- Large wheel of the last intermediate gear in a small servo, fixed to a steel pinion on the same axis.
- Driven by a hardened 13-tooth pinion, module 0.3, 20°, shifted out by 0.4 module, 9.45 mm away. Ratio 50 : 13; backlash 0.06 mm, three quarters of it cut here.
- Heights from the upper face of the output gear, which turns partly beneath: the driving teeth run from −0.1 to 2.7 mm, and a fixed thrust face stands at 2.65 mm.
- The output's collar, 6.6 mm across, turns 11.2 mm from this axis.
- Its own pinion ends in a 13-tooth stub, module 0.4, 20°, shifted out by 0.548 module as cut, 5.7 mm over the tips, from 0.35 to 2.45 mm.
- Stall puts 65 N on the rim and 0.49 N m through the hub; greased.
- Make 100,000 a year.

Contact stress picks the metal. 65 N on a 2.1 mm face gives about 1,500 MPa between steel flanks. Brass, being softer, would see about 1,200 MPa, still far past its yield. So the wheel is 16MnCr5, case-hardened to 58 HRC.

Fifty teeth follow from the ratio. They are shifted in by 0.4 module, plus the backlash infeed, to suit the mate. That also brings the tips down to 15.36 mm, which leaves 0.22 mm to the output's collar.

The wheel is a plain disc 2.1 mm thick, as long as the stub that it sits on. It runs 0.35 mm above the output gear and 0.2 mm below the thrust face.

Friction alone is a poor bet for 0.49 N m in so short a hub. The hole is broached to the stub's tooth form, round a 5.1 mm pilot, with 0.02 mm of interference on the tips.

The model, in CadQuery:

```python
"""Wheel 3. Its lower face lies on z = 0, which is 0.35 above the upper face of the output gear."""

import math
import cadquery as cq

MESH_3 = (0.3, 13, 50, 0.4, 0.06)
MESH_4 = (0.4, 13, 43, 0.6, 0.06)
PRESSURE_ANGLE, PINION_SHARE = 20, 0.25  # the pinion's share of the backlash
TOPPING, ROOT_ROUND = 0.15, 0.3  # in modules: what a pinion's tips are shortened by, and the height of the round in a gap


def infeed(module, thinning):
    """In modules: how much deeper the gaps are cut to thin the teeth, which gives the mate's tips more room too."""
    return thinning / (2 * module * math.tan(math.radians(PRESSURE_ANGLE)))


def pinion_of(mesh):
    """Module, teeth, shift as cut, and tip diameter."""
    module, teeth, _, shift, backlash = mesh
    return module, teeth, round(shift - infeed(module, PINION_SHARE * backlash), 3), round(module * (teeth + 2 + 2 * shift - 2 * TOPPING), 2)


def wheel_of(mesh):
    module, _, teeth, shift, backlash = mesh
    return module, teeth, round(-shift - infeed(module, (1 - PINION_SHARE) * backlash), 3), round(module * (teeth + 2 - 2 * shift), 2)


WHEEL_3 = wheel_of(MESH_3)
PINION_3 = pinion_of(MESH_4)
STUB_PRESS = 0.02  # on the tips of a stub's teeth, whose flanks carry the torque; it closes the hole through the pinion by less than 0.01
WHEEL_3_T = 2.1
STUB_3_D = 5.7
PILOT_3_D = 5.1


def flank(gear, tip=None):
    """Radius and half angle of a tooth's involute flank, from its foot to the tip diameter."""
    module, teeth, shift, tip_d = gear
    angle, pitch = math.radians(PRESSURE_ANGLE), module * teeth / 2
    base, top = pitch * math.cos(angle), (tip or tip_d) / 2
    foot = max(base, pitch - module * (1.25 - ROOT_ROUND - shift))
    at_base = (math.pi / 2 + 2 * shift * math.tan(angle)) / teeth + math.tan(angle) - angle
    points = []
    for share in (0, 0.2, 0.5, 1):
        radius = foot + (top - foot) * share
        roll = math.acos(base / radius)
        points.append((radius, math.degrees(at_base - math.tan(roll) + roll)))
    return points


def polar(radius, angle):
    return radius * math.cos(math.radians(angle)), radius * math.sin(math.radians(angle))


def toothed(gear, tip=None):
    """The outline of a spur gear with a tooth on +x."""
    module, teeth, shift, _ = gear
    root, side, step = module * (teeth / 2 - 1.25 + shift), flank(gear, tip), 360 / teeth
    (foot, wide), (top, narrow), heel = side[0], side[-1], root + ROOT_ROUND * module
    outline = cq.Workplane("XY").moveTo(*polar(heel, -wide))
    for k in range(teeth):
        mid = k * step
        outline = (
            outline.lineTo(*polar(foot, mid - wide))
            .spline([polar(radius, mid - half) for radius, half in side[1:]], includeCurrent=True)
            .threePointArc(polar(top, mid), polar(top, mid + narrow))
            .spline([polar(radius, mid + half) for radius, half in side[-2::-1]], includeCurrent=True)
            .lineTo(*polar(heel, mid + wide))
            .threePointArc(polar(root, mid + step / 2), polar(heel, mid + step - wide))
        )
    return outline.close()


def stub_hole(gear, stub_d, pilot_d, depth):
    """The broached hole that grips a pinion's stub."""
    pilot = cq.Workplane("XY").circle(pilot_d / 2).extrude(depth)
    return toothed(gear, stub_d - STUB_PRESS).extrude(depth).union(pilot)


gear = WHEEL_3
thickness = WHEEL_3_T
hole = stub_hole(PINION_3, STUB_3_D, PILOT_3_D, thickness)

result = toothed(gear).extrude(thickness).cut(hole)
```
